Please design the artwork layer for the control panel of a fight stick, 50,000 a year. It lies on a steel plate, 385 x 146 x 1.5 mm, in a recess 387.2 x 147.2 mm and 2 mm deep, and should finish flush with the case.

From the plate's centre, x and y in mm, 30 mm buttons stand at (-6, -19.5), (-39, -32.5), (-74.5, -32.5), (-110, -32.5), (0.5, 20), (-32.5, 7), (-68, 7) and (-103.5, 7). Their flanges are 33 mm across, and their catches sweep 31.6 mm as they are pushed in. A 24 mm button at (-162.5, -16.5) has a 28 mm flange and sweeps 25.6 mm. The lever passes a 24 mm hole at (58.5, -8.5), under a loose 38 mm washer that wanders 3 mm.

Sweaty hands rest on it. No fixings may show.

The recess leaves 0.5 mm above the steel, so the film is PET, bonded down with its own adhesive, and the two together are 0.5 mm thick. Adhesive on top of 0.5 mm of PET would leave it proud of the case.

It is 386 mm long, 0.5 mm past the steel at each end. That narrows the visible seam there to 0.6 mm, the same as along the sides.

The button holes are 31.6 and 25.6 mm, as wide as the catches, so these don't drag on the film's edge. The flanges still cover the cut edge by 0.7 and 1.2 mm. The lever hole is 25.6 mm and stays hidden under the washer.

A steel-rule die cuts outline and holes in one stroke. It needs webs of about 3 mm; the narrowest, between neighbouring buttons, is 3.9 mm. The corners have a 1 mm radius.

The part in FreeCAD (millimetres):

```python
"""Film."""

import FreeCAD as App
import Part
from FreeCAD import Vector

PANEL_L, PANEL_W, PANEL_Y, PANEL_R = 386, 146, 120.5, 1
FILM_T = 0.5
FILM_CLEAR = 1.6
BUTTON_HOLE, START_HOLE, LEVER_HOLE = 30, 24, 24  # standard arcade panel holes
BUTTON_PITCH = 35.5
REAR_ROW = [(-6, 101)] + [(-39 - k * BUTTON_PITCH, 88) for k in range(3)]
BUTTONS = REAR_ROW + [(x + 6.5, y + 39.5) for x, y in REAR_ROW]
START, LEVER = (-162.5, 104), (58.5, 112)


def on_panel(places):
    return [(x, y - PANEL_Y) for x, y in places]


PANEL_HOLES = [(on_panel(BUTTONS), BUTTON_HOLE), (on_panel([START]), START_HOLE), (on_panel([LEVER]), LEVER_HOLE)]


def panel(length, thickness, wider=0):
    body = Part.makeBox(length, PANEL_W, thickness, Vector(-length / 2, -PANEL_W / 2, 0))
    upright = [e for e in body.Edges if abs(e.tangentAt(e.FirstParameter).z) > 0.99]
    body = body.makeFillet(PANEL_R, upright)
    holes = [
        Part.makeCylinder((d + wider) / 2, thickness + 2, Vector(x, y, -1))
        for places, d in PANEL_HOLES
        for x, y in places
    ]
    return body.cut(holes)


film = panel(PANEL_L, FILM_T, FILM_CLEAR)

result = film
Part.show(result)
```
